In our pump head three rollers squeeze a tube against a bed. Design the block that forms this bed and lifts to free the tube. 3,000 a year.

Datum: rotor axis and rear housing's front face, head shut (x, height, forward).

- Rollers: outer radius 24, 19 long, centred 12.5 forward. Tube wall 1.6; squeeze two walls to 0.8 of their thickness. Play and bending open the gap by 0.3.
- Camshaft: 14 across, height 45. Lifts the block 13.8; carries 100 N.
- Lever: 7 across, 22.5 forward, pointing right and 2° up; swings 186.5° over to the left.
- Housing rails: x ±33.3 to ±36.3, height 2 to 30, 3 forward.
- Housing wall: 3 thick, with upright slots for guide posts at x ±25, 7.2 wide, height 19.1 to 40.9. A 12 mm washer on the end of each post bears on the wall from behind; its 2.9 mm screw runs through the post into the front cover.
- Tube jaws: 17 wide, x ±33.6 to ±42.6, sprung down from height 31.5, sliding 9.5; finger sliders 11 wide outside.
- Front cover: joins at 26.3, centred at (±25, 23).

Outline: 92 wide, top at 69.

The gap comes first. Two walls at 0.8 are 2.56 mm; less the 0.3 mm that opens under load, that puts the bed at a radius of 26.26 mm. It spans 124°, more than the 120° between rollers, so one of them always shuts the tube. Beyond that it flares away gently.

Bed, guides and jaw channels in one piece keep their positions together, so I mould it in polysulfone, which creeps little while the head stays shut. Walls are 3 mm, webs 2.5 mm. Ribs run from the bed to the camshaft's boss and carry the 100 N straight up. The boss is bored 14.1 mm to run on the shaft.

The side channels serve twice: the jaws slide in them, and their inner walls run on the rails with 0.1 mm of play. Two posts reach back through the housing to keep the block from tipping forward.

A 7.6 mm slot gives the lever its swing, and a small rib at x = 30 is its stop when shut.

The part in CadQuery (millimetres):

```python
"""Pressure block: x across, y up, z forward. The rear housing's front face is at z = 12.5."""

from math import asin, atan2, cos, degrees, hypot, radians, sin, sqrt, tan
import cadquery as cq

HEAD_W, HEAD_TOP, HEAD_BOTTOM, ARCH_R, TOP_R = 92, 69, -36, 80, 22
PLATE_T = 4
BACK_Z = 12.5
NOSE_Z = 42
WALL = 3
WEB = 2.5
DRAFT = 0.6
PLAY = 0.2
SLIP = 0.15
SKIRT_Y = -1
POSTS = [(-25, 23), (25, 23)]
POST_D = 6.6
TIE_HOLE = 3.3
TUBE_BORE = 6.4
TUBE_WALL = 1.6
TUBE_Z = 25
GIVE = 0.3  # the tube's push opens the bed this far, by play and bending
TUBE_BEND, EXIT_ANGLE, BED_ANGLE = 24, 22, 62  # the bed spans more than the rollers' 120 degrees
ROTOR_R = 24
LEVER_Y, LEVER_Z, LEVER_D, LEVER_TILT, LEVER_SLOT, SLOT_FLOOR = 45, 35, 7, 2, 7.6, 34.5
CAMSHAFT_D = 14
STOP_X = 30
SLIDER_W = 11
SLIDER_L = 21
SLIDER_Y = 12
SLIDER_TRAVEL = 9.5
RECESS_X = 44.8
STEM_W = 4
STEM_L = 9
STEM_Y = 7
CHANNEL_X = 33.4
TUBE_D = TUBE_BORE + 2 * TUBE_WALL
BED_R = ROTOR_R + 0.8 * 2 * TUBE_WALL - GIVE  # under load the rollers close the tube to 0.8 of two walls
BLOCK_Z, WEB_Z, SPLIT_Z = BACK_Z + PLAY / 2, LEVER_Z - LEVER_SLOT / 2, LEVER_Z + LEVER_SLOT / 2
KEEPER_Z = BACK_Z - WALL - PLAY / 2
FLARE_R = TUBE_BEND + BED_R - TUBE_D / 2  # from the rotor's axis to the centres of the tube's outer bends


def bosses(places, d, root, tip):
    """Drafted round bosses, or cored holes, d across at the tip, which lies below the root."""
    height = root - tip
    cone = cq.Solid.makeCone(
        d / 2 + height * tan(radians(DRAFT)), d / 2, height, cq.Vector(0, 0, 0), cq.Vector(0, 0, -1)
    )
    return cq.Workplane(origin=(0, 0, root)).pushPoints(places).eachpoint(lambda loc: cone.moved(loc), True)


def head_top(sketch, inset=0):
    """Draws the head's outline on from its right side, over the arch and down to its left side."""
    x, corner_x = HEAD_W / 2 - inset, HEAD_W / 2 - TOP_R
    rise = sqrt((ARCH_R - TOP_R) ** 2 - corner_x**2)
    y = HEAD_TOP - ARCH_R + rise
    scale = (ARCH_R - inset) / (ARCH_R - TOP_R)
    arch_x, arch_y = corner_x * scale, HEAD_TOP - ARCH_R + rise * scale
    return (
        sketch.lineTo(x, y)
        .tangentArcPoint((arch_x, arch_y), relative=False)
        .tangentArcPoint((-arch_x, arch_y), relative=False)
        .tangentArcPoint((-x, y), relative=False)
    )


def flare_point(radius, slope):
    """Where the tube's right outer bend falls at this slope."""
    bend = FLARE_R - radius
    return (
        FLARE_R * sin(radians(BED_ANGLE)) - bend * sin(radians(slope)),
        FLARE_R * cos(radians(BED_ANGLE)) - bend * cos(radians(slope)),
    )


def tube_line(z, radius, slope):
    """The tube's way over the rotor, at this radius from the rotor's axis, out to this slope on both sides."""
    x0, y0 = flare_point(radius, BED_ANGLE)
    x1, y1 = flare_point(radius, (BED_ANGLE + slope) / 2)
    x2, y2 = flare_point(radius, slope)
    return (
        cq.Workplane(origin=(0, 0, z))
        .moveTo(-x2, y2)
        .threePointArc((-x1, y1), (-x0, y0))
        .threePointArc((0, radius), (x0, y0))
        .threePointArc((x1, y1), (x2, y2))
    )


def patch(x0, x1, y0, y1, root, tip):
    """A drafted rectangular block from z = root to z = tip, narrowing toward the tip."""
    return (
        cq.Workplane(origin=(0, 0, root))
        .moveTo(x0, y0)
        .rect(x1 - x0, y1 - y0, centered=False)
        .extrude(tip - root, taper=DRAFT)
    )


# The form that all mouldings of the head share
head_body = (
    head_top(
        cq.Workplane(origin=(0, 0, PLATE_T)).moveTo(-HEAD_W / 2, HEAD_BOTTOM).lineTo(HEAD_W / 2, HEAD_BOTTOM)
    )
    .close()
    .extrude(NOSE_Z - PLATE_T, taper=DRAFT)
)

# The bed's draft opens it toward the back; the tube's push tips the block the other way and levels it.
under_r = BED_R + (TUBE_Z - BLOCK_Z) * tan(radians(DRAFT))
under_x = HEAD_W / 2 + 5
exit_x, exit_y = flare_point(under_r, EXIT_ANGLE)
under_y = exit_y - (under_x - exit_x) * tan(radians(EXIT_ANGLE))
under_bed = (
    tube_line(BLOCK_Z, under_r, EXIT_ANGLE)
    .lineTo(under_x, under_y)
    .lineTo(under_x, HEAD_BOTTOM)
    .lineTo(-under_x, HEAD_BOTTOM)
    .lineTo(-under_x, under_y)
    .close()
    .extrude(SPLIT_Z - BLOCK_Z, taper=DRAFT)
)

# The block's outline inside its walls, without the retainers' channels
pocket_r = BED_R + WALL
pocket_x = CHANNEL_X - WEB
pocket_slope = degrees(asin((FLARE_R * sin(radians(BED_ANGLE)) - pocket_x) / (FLARE_R - pocket_r)))
inset = WALL + 0.2
back_pocket = (
    head_top(
        tube_line(BLOCK_Z, pocket_r, pocket_slope)
        .lineTo(pocket_x, SLOT_FLOOR)
        .lineTo(HEAD_W / 2 - inset, SLOT_FLOOR),
        inset,
    )
    .lineTo(-HEAD_W / 2 + inset, SLOT_FLOOR)
    .lineTo(-pocket_x, SLOT_FLOOR)
    .close()
    .extrude(WEB_Z - WEB - BLOCK_Z, taper=DRAFT)
)
front_pocket = (
    tube_line(SPLIT_Z, pocket_r, pocket_slope)
    .lineTo(pocket_x, SLOT_FLOOR - WALL)
    .lineTo(-pocket_x, SLOT_FLOOR - WALL)
    .close()
    .extrude(WEB_Z - SPLIT_Z, taper=DRAFT)
)

# The two rooms in the pressure block in which the retainers slide
channel = patch(
    CHANNEL_X - 0.2, HEAD_W / 2 - WALL, SKIRT_Y - 2, SLOT_FLOOR - WALL + 0.1, BLOCK_Z, SPLIT_Z - WEB
)

block = (
    patch(-HEAD_W, HEAD_W, SKIRT_Y, HEAD_W, BLOCK_Z, SPLIT_Z)
    .intersect(head_body)
    .cut(under_bed)
    .cut(patch(-HEAD_W, HEAD_W, SLOT_FLOOR, HEAD_W, SPLIT_Z, WEB_Z))  # the lever's slot
    .cut(back_pocket)
    .cut(front_pocket)
    .cut(channel)
    .cut(channel.mirror("YZ"))
)

stop_y = LEVER_Y - LEVER_D / 2 + STOP_X * tan(radians(LEVER_TILT))
block = block.union(
    patch(STOP_X, STOP_X + WALL, SLOT_FLOOR - 1, stop_y, WEB_Z, SPLIT_Z)
)  # the shut lever lies on it
block = block.union(bosses([(0, LEVER_Y)], CAMSHAFT_D + 2 * WALL, WEB_Z - WEB, BLOCK_Z))
for angle in (-20, 20):  # ribs lead the tube's push from the bed to the camshaft
    rib = patch(-WEB / 2, WEB / 2, BED_R, LEVER_Y - CAMSHAFT_D / 2 - 1, WEB_Z - WEB, BLOCK_Z)
    block = block.union(rib.rotate((0, LEVER_Y, 0), (0, LEVER_Y, 1), angle))
block = block.union(
    patch(-WEB / 2, WEB / 2, LEVER_Y + CAMSHAFT_D / 2 + 1, HEAD_TOP - 1.5, WEB_Z - WEB, BLOCK_Z)
)
block = block.union(bosses(POSTS, POST_D, WEB_Z - WEB, KEEPER_Z))
for x, y in POSTS:  # a rib ties each guide post to the bed
    rib = patch(BED_R + 1, hypot(x, y), -WEB / 2, WEB / 2, WEB_Z - WEB, BLOCK_Z)
    block = block.union(rib.rotate((0, 0, 0), (0, 0, 1), degrees(atan2(y, x))))

block = block.cut(bosses(POSTS, TIE_HOLE, WEB_Z, KEEPER_Z))
block = block.cut(
    cq.Workplane(origin=(0, 0, WEB_Z)).pushPoints(POSTS).circle((POST_D + SLIP) / 2).extrude(-1)
)  # these sockets centre the block's face
block = block.cut(
    cq.Workplane(origin=(0, LEVER_Y, BLOCK_Z)).circle((CAMSHAFT_D + PLAY / 2) / 2).extrude(WEB_Z - BLOCK_Z)
)

# On the head's sides, through the tube's plane
slider_recess = (
    cq.Workplane("YZ", origin=(RECESS_X, SLIDER_Y + SLIDER_TRAVEL / 2, TUBE_Z))
    .slot2D(SLIDER_L + SLIDER_TRAVEL + 4 * PLAY, SLIDER_W + 3 * PLAY)
    .extrude(WALL)
)
stem_slot = (
    cq.Workplane("YZ", origin=(RECESS_X, STEM_Y + SLIDER_TRAVEL / 2, TUBE_Z))
    .slot2D(STEM_L + SLIDER_TRAVEL + 0.1, STEM_W + 2 * PLAY)
    .extrude(-WALL)
)
for room in (slider_recess, stem_slot):
    block = block.cut(room).cut(room.mirror("YZ"))

result = block
```
